- First gear on a small brushed motor. It drives a 24-tooth acetal crown gear at 3:1.
- Datum: the motor's front face, distances along its shaft.
- Shaft: steel, 2.0 mm, straight knurl, ends at 9.5.
- Crown teeth: module 0.5, between 8.55 and 9.75. Their tips lie 1.8 from the shaft axis and their roots 2.8.
- The crown gear's hub begins at 12.7.
- Speed 9,600 rpm; torque 0.0017 N m at stall; grease, indoors.
- Must stay on without glue or a screw.
- 20,000 a year.

A third of 24 gives 8 teeth. So few would be undercut and weak at the root, so the profile is shifted outward by 0.4 of the module. Root and tip radii come to 1.65 and 2.6 mm, which clear the crown's tips by 0.15 and its roots by 0.2.

The bore is 1.92 mm for a press of 0.08 on the knurled shaft. That stretches it by 4 %, which nylon takes; 0.69 mm of wall remains under the teeth. Nylon also runs quietly against acetal at 9,600 rpm.

The pinion is 4.8 mm long, four times the width of the crown's teeth, to give the press its length. Set from 5.3 to 10.1 mm off the motor, it grips 4.2 mm of shaft, covers the whole crown tooth and stays 2.6 mm short of the hub. The tooth load is only 1.7 / 2 = 0.85 N. It is a plain moulding with straight teeth, the same from end to end.

The part in CadQuery (millimetres):

```python
"""Motor pinion. z = 0 is its end towards the motor, 5.3 off the motor's front face; +z points away from the motor."""

import math
import cadquery as cq

PINION_PRESS = 0.08
MODULE, PRESSURE, BACKLASH = 0.5, math.radians(20), 0.1
PINION_TEETH = 8
SHIFT = 0.4  # profile shift, in modules
PINION_L = 4.8
MOTOR_SHAFT_D = 2


def tooth_angle(teeth, shift, r):
    """Half the angle that an involute tooth fills at the radius r."""
    involute = lambda a: math.tan(a) - a
    base = MODULE * teeth / 2 * math.cos(PRESSURE)
    thick = MODULE * (math.pi / 2 + 2 * shift * math.tan(PRESSURE)) - BACKLASH / 2
    return thick / (MODULE * teeth) + involute(PRESSURE) - involute(math.acos(min(1, base / r)))


def gear_outline(teeth, shift=0, gap_first=False):
    """Involute spur teeth, with a tooth on +x, or a gap."""
    pitch_r = MODULE * teeth / 2
    root, tip = pitch_r - MODULE * ((1.1 if shift > 0 else 1.25) - shift), pitch_r + MODULE * (shift + (0.8 if shift > 0 else 1))
    start = max(root, pitch_r * math.cos(PRESSURE))
    step = 2 * math.pi / teeth
    at = lambda k, side, r: (r * math.cos(a := (k + gap_first / 2) * step + side * tooth_angle(teeth, shift, r)), r * math.sin(a))
    low, middle = (start if start > root + 0.05 else root), (start + tip) / 2
    gear = cq.Workplane("XY").moveTo(*at(0, -1, root))
    for k in range(teeth):
        if low > root:
            gear = gear.lineTo(*at(k, -1, low))
        gear = (
            gear.threePointArc(at(k, -1, middle), at(k, -1, tip))
            .lineTo(*at(k, 1, tip))
            .threePointArc(at(k, 1, middle), at(k, 1, low))
        )
        if low > root:
            gear = gear.lineTo(*at(k, 1, root))
        if k < teeth - 1:
            gear = gear.lineTo(*at(k + 1, -1, root))
    return gear.close()


pinion = (
    gear_outline(PINION_TEETH, SHIFT, True)
    .extrude(PINION_L)
    .faces(">Z")
    .workplane(origin=(0, 0, PINION_L))
    .hole(MOTOR_SHAFT_D - PINION_PRESS)
)

result = pinion
```
